The lamp's igniter is a shallow steel case, open on one side. Your part closes that side, keeps a 5 mm wide strip and its coil in the 5.6 mm deep pocket, and must swing aside for reloading without tools.

Coordinates lie in the open face, from the pull rod's axis (x = 0) and the deck's floor (z = 0). The case's edge runs through (−6.5, −20), (23.5, −20), (23.5, −4), (11, 16) and (−6.5, 16). Its corners are rounded to 1, 7, 7, 1 and 0.5 mm in that order. A 2 mm rivet stands at (0, 2.26) and is the pivot.

A moving lug of the burner passes 1.0 mm in front of the open face. The only loads are the coil's light push and fingers when reloading. The place is warm and sooty. We build 8,000 lamps a year, one cover each.

With a lug passing 1.0 mm away, the cover must be thin and flat. Brass sheet of 0.46 mm leaves 0.54 mm free. C260 is stiff enough for a lid that only holds in a light strip, and it can be blackened against soot.

The outline follows the case's edge, so the cover closes the channel and the coil pocket completely and leaves no corner to catch when the igniter is lifted out. It takes over the case's rounded corners, the largest being 7 mm round the coil.

One 2.1 mm hole takes the 2 mm rivet. A single pivot is enough: friction under the rivet's head holds the cover shut, and a push of the finger turns it aside. A compound die pierces the hole and blanks the outline in one stroke, which keeps the two in register. Tumbling takes off the burr.

The part in CadQuery (millimetres):

```python
"""Igniter cover, drawn flat: Y is the height z from the deck's floor, and Z points away from the case."""

import cadquery as cq

BRASS_T = 0.46
STROKE = 16
CASE_WALL = 1.5
CASE_TOP = 16
CASE_FLOOR = -18
CASE_SILL = 2
BACK_X = -5
CHIMNEY_X = 11
COIL_X = 14
COIL_Z = -10
POCKET_R = 8
CASE_END = COIL_X + POCKET_R + CASE_WALL
CASE = [(BACK_X - CASE_WALL, CASE_FLOOR - CASE_SILL, 1), (CASE_END, CASE_FLOOR - CASE_SILL, 7), (CASE_END, COIL_Z + 6, 7), (CHIMNEY_X, CASE_TOP, 1), (BACK_X - CASE_WALL, CASE_TOP, 0.5)]
LEAF_T = 0.46
ROD_HEAD_H = 0.8
BOSS_R = 3
PIVOT_HOLE = 2.1
PIVOT = (0, CASE_FLOOR + STROKE + LEAF_T + ROD_HEAD_H + BOSS_R)


part = (
    cq.Workplane("XY")
    .polyline([row[:2] for row in CASE])
    .close()
    .pushPoints([PIVOT])
    .circle(PIVOT_HOLE / 2)
    .extrude(BRASS_T)
)

for x, y, radius in CASE:
    corner = cq.selectors.NearestToPointSelector((x, y, BRASS_T / 2))
    part = part.edges(corner).fillet(radius)

result = part
```
